A remote-controlled mower has two front wheel motors on upright steel plates welded to its 4 mm deck, and this part ties the plates together across the machine. Their inner faces are 604 mm apart. Measured from the front axle line and the deck's top, they offer an edge to weld to between 59 and 68 mm ahead, up to 87 mm high; the motors fill the space behind that. Two 4 mm rails, 36 mm high, butt against the part from behind, 64 mm ahead of the axle and 112.5 mm either side of the centreline. The engine hangs 42 mm above the deck in the middle, and its silencer 62 mm above it, out to 168 mm. In the worst case one wheel carries 1.08 kN, 117 mm outside its plate's inner face. It works in wet grass; 400 are needed a year.

The wheel's load puts 1.08 kN × 117 mm, or 126 N m, into the end of this part. A flat plate on edge carries that well, so I laser-cut it from 3 mm S235 and weld it to deck, plates and rails. It is powder coated with the frame.

The engine limits the middle to less than 42 mm. I make it 36, level with the rails, which leaves 6 mm. Taken alone, that section has 3 × 36² / 6 = 648 mm³ and sees 195 MPa against a yield of 235; the deck welded below it brings this down.

Toward the ends there is more room, so the plate rises to 84 mm over its last 70 mm. Each end thus serves as the gusset of its motor plate, and no separate piece is needed there. The slope starts 232 mm from the centreline, well outside the silencer. There are no folds or holes.

The part in OpenSCAD (millimetres):

```openscad
// Front rib. Stands on the deck between the front motor brackets, clear of the cutter; its ends are their front gussets.
//
// Drawn lying flat: x runs across the machine from its centreline, y up from the deck's top, z through the thickness.

$fn = 96;

RIB_T = 3;
RIB_H = 36;
GUSSET_L = 70;
GUSSET_H = 84;
GUSSET_TOE = 8;
PLATE_T = 6;  // motor brackets
DRIVE_X = 308;

x = DRIVE_X - PLATE_T;
half = [[x - GUSSET_L, RIB_H], [x - GUSSET_TOE, GUSSET_H], [x, GUSSET_H], [x, 0]];

linear_extrude(RIB_T)
    polygon(concat(half, [for (i = [len(half) - 1 : -1 : 0]) [-half[i][0], half[i][1]]]));
```
